This part closes the rear of a robot's cast base and carries its electrical entry.

Datum: centre of the opening, seen from outside, right and up positive.

- Opening 236 x 92 mm in a flat face 300 x 140 mm. Six M5 threads at -130, 0 and 130 across, 55 up and down. A 1 mm gasket lies between.
- Heavy-duty connector centred at (35, 0): body passes through 112 x 35 mm, four M4 screws on 130 x 32 mm, put in from outside.
- Battery board inside, centred at (-75, 0), on four press-in standoffs for 4.2 mm holes on 42 x 52 mm.
- One M4 earth screw, reached from inside.
- Cable pull 200 N; welding dust outside.
- 300 a year.

Everything here is a hole in a flat face, so one laser-cut blank does the whole job with no fold and no tooling. S235 is cheap, conducts to the earth screw and takes paint.

The thickness is 4 mm. That gives the M4 threads 4 / 0.7 = 5.7 turns, so the connector needs no nuts inside the box, and each of its screws takes only 50 N of a straight pull on the cable.

The outline is 280 x 130 mm. It overlaps the opening by 22 mm at the ends and 19 mm above and below, enough for the gasket and the 5.5 mm screw holes. The board's four holes are finished to 4.2 mm for the standoffs. The earth thread is at (-110, -36), in the free corner beside the board and still within the opening.

The part in build123d (millimetres):

```python
"""Connector plate."""

import math
from types import SimpleNamespace as Sizes
from build123d import *

def polar(r, angle):
    return r * math.cos(math.radians(angle)), r * math.sin(math.radians(angle))


REAR_PLATE = (280, 130)
PLATE_THICK = 4
REAR_SCREWS = [(u, v) for u in (-130, 0, 130) for v in (-55, 55)]
CONNECTOR_U, CONNECTOR_CUTOUT, CONNECTOR_HOLES = 35, (112, 35), (130, 32)  # heavy-duty connector, size 24B
BOARD_U = -75
BOARD_HOLES = (42, 52)
EARTH_AT = (-110, -36)


def arc(start, end, centre, r):
    """The arc from start to end about centre: anticlockwise if r is positive."""
    a, b = (math.atan2(p.Y - centre.Y, p.X - centre.X) for p in (start, end))
    sweep = (b - a) % math.tau if r > 0 else -((a - b) % math.tau)
    return Edge.make_three_point_arc(start, centre + Vector(*polar(abs(r), math.degrees(a + sweep / 2))), end)


def tangents(circles):
    """The straight runs between circles (u, v, r) that are passed anticlockwise; a negative r is a hollow."""
    runs = []
    for (u0, v0, r0), (u1, v1, r1) in zip(circles, circles[1:] + circles[:1]):
        out = math.degrees(math.atan2(v1 - v0, u1 - u0) - math.acos((r0 - r1) / math.hypot(u1 - u0, v1 - v0)))
        runs.append((Vector(u0, v0) + Vector(*polar(r0, out)), Vector(u1, v1) + Vector(*polar(r1, out))))
    return runs


def contour(circles, grow=0):
    """The closed outline round circles, grown outward."""
    circles = [(u, v, r + grow) for u, v, r in circles]
    if len(circles) == 1:
        return Wire.make_circle(circles[0][2], Plane((*circles[0][:2], 0)))
    runs, edges = tangents(circles), []
    for k, (u, v, r) in enumerate(circles):
        edges += [arc(runs[k - 1][1], runs[k][0], Vector(u, v), r)] if r else []
        edges.append(Edge.make_line(*runs[k]))
    return Wire(edges)


def corners(points):
    """The circles that round the corners (u, v, r) of an anticlockwise polygon; r may be left off."""
    circles = []
    for k, (u, v, *r) in enumerate(points):
        here = Vector(u, v)
        a, b = ((Vector(p[:2]) - here).normalized() for p in (points[k - 1], points[(k + 1) % len(points)]))
        centre = here + (a + b).normalized() * (r[0] / math.sin(math.acos(a.dot(b)) / 2)) if r else here
        circles.append((centre.X, centre.Y, math.copysign(r[0], b.cross(a).Z) if r else 0))
    return circles


def oblong(u0, u1, v0, v1, r):
    return corners([(u0, v0, r), (u1, v0, r), (u1, v1, r), (u0, v1, r)])


def centred(size, r, at=(0, 0)):
    return oblong(at[0] - size[0] / 2, at[0] + size[0] / 2, at[1] - size[1] / 2, at[1] + size[1] / 2, r)


def grid(size, at=(0, 0)):
    return [(at[0] + u * size[0] / 2, at[1] + v * size[1] / 2) for u in (-1, 1) for v in (-1, 1)]


def blank(thick, outline, holes=(), windows=(), taps=(), reamed=()):
    """A flat piece: plain, tapped and reamed holes as (diameter, places), windows as outlines."""
    return Sizes(thick=thick, outline=outline, holes=holes, windows=windows, taps=taps, reamed=reamed)


CONNECTOR_SCREWS, BOARD_SCREWS = grid(CONNECTOR_HOLES, (CONNECTOR_U, 0)), grid(BOARD_HOLES, (BOARD_U, 0))
CONNECTOR_PLATE = blank(PLATE_THICK, centred(REAR_PLATE, 5), [(5.5, REAR_SCREWS)], [centred(CONNECTOR_CUTOUT, 2, (CONNECTOR_U, 0))],
                        [(4, [*CONNECTOR_SCREWS, EARTH_AT])], [(4.2, BOARD_SCREWS)])
sheet = CONNECTOR_PLATE

with BuildPart() as piece:
    with BuildSketch():
        add(Face(contour(sheet.outline)))
        for window in sheet.windows:
            add(Face(contour(window)), mode=Mode.SUBTRACT)
        for d, places in [*sheet.holes, *sheet.taps, *sheet.reamed]:
            with Locations(*places):
                Circle(d / 2, mode=Mode.SUBTRACT)
    extrude(amount=sheet.thick)

result = piece.part
```
